Rain must not reach the vents of a transformer's brass relief valve, yet gas must get out freely, so the valve wears a hood; 500 are needed a year, for open air from -25 to 40 °C. Measured down from the valve's top face, an M45 x 1.5 outside thread runs to 7.5 mm, a hexagon 52 mm over its corners lies from 10.5 to 21.5 mm, six vents of 7 mm open in its flats at 16 mm, and a flange of 58 mm begins at 21.5 mm. The valve's disc, whose tip rests 5 mm below the top face, must be stopped there when it lifts, with some 20 N at most, and other fittings leave 50 mm free round the axis.

The hood is a screw cap with a skirt. The skirt reaches 20 mm below the valve's top, just past the lower edge of the vents at 19.5, so rain can't fall straight in. It ends 1.5 mm above the flange. That gap is π x 54 x 1.5 = 254 mm², more than the 231 mm² of the six vents, so the hood doesn't throttle them.

A skirt bore of 54 clears the hexagon's corners by 1 mm. The cap's flat ceiling lands on the valve's top face and so stops the disc after exactly 5 mm. It is 3 thick, ample for 20 N. An undercut above the thread lets the cap screw right down onto that face.

With so little load, aluminium is strong enough, and it doesn't rust. Against the brass valve, though, its bare thread corrodes where damp gets in, and can seize: thread and ceiling must be coated with a water-resistant grease, free of copper and graphite, whenever the cap is fitted. It is turned from bar, the outside first, then skirt and thread, which suits 500 a year. The outside tapers from 59 to 57 with a rounded top edge, and is painted.

The model, in OpenSCAD:

```openscad
// Relief cap, as fitted. z runs up from the top of the transformer's cover;
// the valve's top face, from which the brief measures down, is at RELIEF_TOP.

$fn = 96;

INNER_UNDERCUT = 0.5;
RELIEF_TOP = 86;
SKIRT_D = 59;
SKIRT_BORE = 54;
SKIRT_Z = 66;
SKIRT_TOP = 76.5;
SCREW_CAP_T = 3;
RELIEF_CAP_D = 57;
RELIEF_CAP_R = 4;
RELIEF_CAP_THREAD_D = 45;
RELIEF_CAP_THREAD_END = 83;

CAP_TOP = RELIEF_TOP + SCREW_CAP_T;

// The rounded top edge, tangent to the tapered side and the flat top.
function top_edge(r, steps = $fn / 4) =
    let (
        taper = atan((SKIRT_D - RELIEF_CAP_D) / 2 / (CAP_TOP - SKIRT_Z)),
        x = RELIEF_CAP_D / 2 - r * (1 - sin(taper)) / cos(taper)
    )
    [for (i = [0 : steps])
        let (a = taper + (90 - taper) * i / steps)
        [x + r * cos(a), CAP_TOP - r + r * sin(a)]];

// A thread in a bore, and the undercut between it and the floor.
function inner_thread(d, start, end, floor) = [
    [d / 2 + INNER_UNDERCUT, floor],
    [d / 2 + INNER_UNDERCUT, end],
    [d / 2, end],
    [d / 2, start],
];

module relief_cap() {
    rotate_extrude()
        polygon(concat(
            [[SKIRT_BORE / 2, SKIRT_Z], [SKIRT_D / 2, SKIRT_Z]],
            top_edge(RELIEF_CAP_R),
            [[0, CAP_TOP], [0, RELIEF_TOP]],
            inner_thread(RELIEF_CAP_THREAD_D, SKIRT_TOP, RELIEF_CAP_THREAD_END, RELIEF_TOP),
            [[SKIRT_BORE / 2, SKIRT_TOP]]
        ));
}

relief_cap();
```
